Between a robot's driven shaft and its wheel rim sits a hub, 120 a year, that works in dripping water; take distances outward from the face of the bearing ring that it presses on. The shaft is 20 mm with a 6 × 6 × 18 key from 2 to 20, and a 30 mm washer and an M16 nut, 24 across flats, clamp the hub at 24. A lip seal for a 30 mm track runs at 3 to 10 in a fixed housing 56 mm across that ends at 10, while the rim, 6 mm thick with a 44 mm centre bore, seats at 24 and is held by four M8 screws on a 70 mm circle; the tyre's middle is at 9.5 and brings 800 N upward, 200 N sideways at 125 mm radius and 35 N m of torque.

One surface settles the material: the seal runs on the hub itself, and rust there would cut the lip. Stainless 303 keeps the track clean and turns and taps easily. Bare, it is too soft for the lip, though: about 200 HB, where lip seals ask for 45 HRC, some 420 HB, and grit in the water would groove it. So the track is turned 0.1 mm under size from 2 to 12, hard-chromed with the rest masked, and plunge-ground to 30 mm, Ra 0.2 to 0.8 µm, with no spiral to pump water under the lip. That leaves 0.05 mm of chrome, which at some 900 HV is about twice as hard as the lip asks. The keyway is broached before the grinding, since it thins the wall under the track to 1.9 mm and could spring it out of round.

From the bearing outward, a 28 mm nose presses on the inner ring, the 30 mm seal track follows, and an 88 mm flange begins at 14, which leaves 4 mm to the fixed housing. The flange is 10 mm thick to give the M8 threads their length. A 44 mm pilot centres the rim, so the screws only clamp; its 38 mm recess, 5 mm deep, leaves room round the washer and nut.

At peak torque the key pushes with 35 / 0.010 = 3,500 N. Over 12 mm of straight flank, 2.5 mm high, that is 117 MPa. The keyway runs right through for broaching, and the washer covers its open end. A bare washer does not keep water out, and the keyway leads past the seal to the bearing, so both faces of the washer and the nut's thread are set in anaerobic sealant, which is renewed whenever the nut comes off.

The model, in CadQuery, has the track at its finished size, chrome included:

```python
"""Wheel hub, with z outward; the face of the bearing ring lies at z = 30."""

import cadquery as cq

SLIP = 0.04
EDGE = 0.5  # lead-in on turned pieces and milled seats
KEY = 6  # DIN 6885, 6 x 6
KEY_IN_HUB = 2.8
WHEEL_BEARING, WHEEL_BEARING_AT, WHEEL_SEAL = (20, 47, 14), (-6, 16), (30, 47, 7)  # 6204
AXLE_HEAD = 28
HUB_AT = WHEEL_BEARING_AT[1] + WHEEL_BEARING[2]
HUB_D = 88
HUB_BACK = 44
HUB_FACE = 54
HUB_PILOT = 44
WHEEL_PCD = 70
RIM_T = 6

# The seal track is drawn as ground, with its 0.05 of hard chrome
HUB_PROFILE = [
    (AXLE_HEAD / 2, HUB_AT),
    (WHEEL_SEAL[0] / 2, HUB_AT + 2),
    (WHEEL_SEAL[0] / 2, HUB_BACK),
    (HUB_D / 2, HUB_BACK),
    (HUB_D / 2, HUB_FACE),
    ((HUB_PILOT - SLIP) / 2, HUB_FACE),
    ((HUB_PILOT - SLIP) / 2, HUB_FACE + RIM_T - 1),
    ((HUB_PILOT - 6) / 2, HUB_FACE + RIM_T - 1),
    ((HUB_PILOT - 6) / 2, HUB_FACE),
    (WHEEL_BEARING[0] / 2, HUB_FACE),
    (WHEEL_BEARING[0] / 2, HUB_AT),
]

hub = (
    cq.Workplane("XZ")
    .polyline(HUB_PROFILE)
    .close()
    .revolve(360, (0, 0), (0, 1))
)

# Lead-ins on the pilot, the bore and the flange
hub = hub.faces(">Z").edges("%CIRCLE").chamfer(EDGE)
hub = hub.edges(cq.selectors.RadiusNthSelector(0)).chamfer(EDGE)
hub = hub.edges(cq.selectors.RadiusNthSelector(-1)).chamfer(EDGE)

# The groove for the key, on the +x side of the bore
keyway = cq.Workplane("XY", origin=(0, 0, HUB_AT)).box(
    WHEEL_BEARING[0] / 2 + KEY_IN_HUB, KEY, HUB_FACE - HUB_AT, centered=(False, True, False)
)
hub = hub.cut(keyway)

# Wheel bolts
bolt_holes = (
    cq.Workplane("XY", origin=(0, 0, HUB_BACK))
    .polarArray(WHEEL_PCD / 2, 45, 360, 4)
    .circle(8 / 2)
    .extrude(HUB_FACE - HUB_BACK)
)
hub = hub.cut(bolt_holes)

result = hub
```
